- Two of these, face to face, bridge a pole's two fixed terminals and turn 90° to break the circuit at both ends. A switch has three pairs: 300,000 blades a year.
- Current: 100 A continuous per pair, 5 kA short-time.
- Positions are from the turning axis. Each terminal is 2.5 mm thick, starts 17 mm out and has a bevelled leading edge.
- When open, at least 8 mm of air to each terminal, with up to 1 mm lost to play.
- A 4 mm rivet along the axis joins the pair. A leaf spring under its head presses on the blade's outer face about 10 mm either side, giving an estimated 24 N at each contact.
- The rotor's slot is 16.4 mm wide. A 3 mm web in it lies between the blades, with a relief 12.9 mm wide and 0.6 mm deep in each face for anything raised on them.
- Notched arc plates leave a path out to 30 mm radius.
- Indoor air, greased contacts.

Current, contact and air gap set this part. It is stamped from 2 mm ETP copper for conductivity.

- **Width:** 16 mm runs in the slot with 0.2 mm a side. Turned open, its edge is 8 mm from the axis, so the gap is 17 − 8 = 9 mm, which leaves 1 mm for play.
- **Section:** beside the 4.2 mm rivet hole 11.8 mm remains. Each blade carries 50 A: 50 / (11.8 × 2) = 2.1 A/mm².
- **Contact ridges:** one near each end, 22 mm from the centre and 0.5 mm high. They hold the blade's cut edges off the terminal, and their 45° flanks help them climb its bevel. At 12.5 mm across the base they pass through the web's relief.
- **Length:** 51 mm with 4 mm corner radii sweeps 25.9 mm, about 4 mm inside the arc plates.
- **Symmetry:** both ends are alike, so either can go up, and one part makes both halves of a pair.

A shallow bead also crosses the blade 14 mm either side of the centre.

The part in CadQuery (millimetres):

```python
"""Contact blade."""

from math import cos, radians, sin
import cadquery as cq

BLADE_L, BLADE_W, BLADE_T, BLADE_R = 51, 16, 2, 4
BEAD_AT, BEAD_ANGLE, BEAD_R, BEAD_FLANK = 14, 15, 2.5, 2.1
BEAD_HALF = (2 * BEAD_R + BLADE_T) * sin(radians(BEAD_ANGLE)) + BEAD_FLANK * cos(radians(BEAD_ANGLE))
BLADE_FORM = [BEAD_AT - BEAD_HALF, (BEAD_ANGLE, BEAD_R), BEAD_FLANK, (-2 * BEAD_ANGLE, BEAD_R), BEAD_FLANK,
              (BEAD_ANGLE, BEAD_R), BLADE_L / 2 - BEAD_AT - BEAD_HALF]
RIDGE_AT, RIDGE_L, RIDGE_W, RIDGE_H = 22, 11.5, 3, 0.5  # the contact ridges keep the blade's cut edges off the terminal
RIVET_HOLE = 4.2


def centre_line(form, t):
    """The middle of a bent strip, whose first flat lies on the y axis."""
    path = cq.Workplane("YZ").moveTo(0, t / 2).lineTo(form[0], t / 2)
    heading = 0
    for (angle, radius), flat in zip(form[1::2], form[2::2]):
        chord = 2 * (radius + t / 2) * sin(radians(abs(angle) / 2))
        along = radians(heading + angle / 2)
        heading += angle
        path = path.tangentArcPoint((chord * cos(along), chord * sin(along))).polarLine(flat, heading)
    return path.wire()


def bent_strip(form, t, width):
    """It starts on z = 0 and runs along y."""
    return cq.Workplane("XZ").center(0, t / 2).rect(width, t).sweep(centre_line(form, t))


arm = bent_strip(BLADE_FORM, BLADE_T, BLADE_W).edges("|Z").edges(">Y").fillet(BLADE_R)

ridge = (
    cq.Workplane("XY", origin=(0, RIDGE_AT, 0))
    .slot2D(RIDGE_L + 2 * RIDGE_H, RIDGE_W + 2 * RIDGE_H)
    .extrude(-RIDGE_H, taper=45)
)
arm = arm.union(ridge).cut(ridge.translate((0, 0, BLADE_T)))  # the ridge and the hollow behind it

blade = arm.mirror("XZ", union=True)
blade = blade.cut(cq.Workplane("XY").circle(RIVET_HOLE / 2).extrude(BLADE_T))

result = blade
```
